A toothed belt ends here, and this part must take its pull of up to 630 N without piercing it and pass it to a clamp. It lies on the floor of a channel 22 mm wide. The belt is 3GT, 20 mm wide, teeth down, with 3 mm pitch and teeth 1.14 mm deep; the land between its teeth lies 5.43 mm above the floor. The clamp presses on the belt's back. Its foot is 25 mm long, and its underside is 6.55 mm above the floor. Behind the foot's back face is a pocket 6 mm long and 13.8 mm high, of which at least 3 mm must stay free for tensioning. The yearly need is 600.

The 25 mm under the clamp gives room for eight teeth at 3 mm, so each carries 630/8 = 79 N. The grooves are 2 mm wide and 1.3 mm deep with round bottoms, so the belt seats on its lands and not on its tooth tips. A ball mill cuts them straight across.

Behind the clamp's foot a heel rises to 10 mm above the floor and hooks on its back face. The pull then goes straight into the clamp, with no screw through the belt. The heel is 2.5 mm thick, which leaves 3.5 mm of the pocket for tensioning. Even if the clamp touched only its top edge, 4.6 mm above the lands, it would bend at 630 × 4.6/22.5 = 129 MPa, which steel bears easily. Free-cutting flat bar mills quickly. The jaw is 21.6 mm wide, so it slides in the channel with 0.4 mm of play, and it is blackened.

The part in build123d (millimetres):

```python
"""Belt jaw. The belt's teeth pull on its grooves, and its heel hands the pull on to the back of the clamp.

The part stands on Z = 0, the channel's floor; Y = 0 lies 4.5 mm in front of the back face of the clamp's foot.
Sizes that end in _Z are heights above the underside of the rail that has the channel, 41.5 mm below its floor.
"""

from build123d import *

CHANNEL_Z = 41.5
BELT_PITCH = 3
BELT_TOP_Z = 48.2
BELT_BACK = 0.89
BELT_LAND = 0.38
BELT_LAND_Z = BELT_TOP_Z - BELT_BACK - BELT_LAND
GROOVE_W = 2
GROOVE_H = 1.3
CLAMP_TEETH, CLAMP_W, BELT_END = 8, 21.6, -3.5
CLAMP_BACK, CLAMP_FRONT = BELT_END - 1, BELT_END + CLAMP_TEETH * BELT_PITCH
JAW_T = BELT_LAND_Z - CHANNEL_Z  # the jaw lies on the channel's floor
HEEL_T, HEEL_TOP_Z = 2.5, 51.5  # hooks the jaw behind the clamp


def tooth_places(count):
    return [BELT_END + (k + 0.5) * BELT_PITCH for k in range(count)]


with BuildPart() as jaw:
    with BuildSketch(Plane.YZ):
        with Locations((CLAMP_BACK, 0)):
            Rectangle(CLAMP_FRONT - CLAMP_BACK, JAW_T, align=(Align.MIN, Align.MIN))
            Rectangle(HEEL_T, HEEL_TOP_Z - CHANNEL_Z, align=(Align.MAX, Align.MIN))
        with Locations([(y, JAW_T) for y in tooth_places(CLAMP_TEETH)]):
            SlotOverall(2 * GROOVE_H, GROOVE_W, rotation=90, mode=Mode.SUBTRACT)
    extrude(amount=CLAMP_W / 2, both=True)

result = jaw.part
```
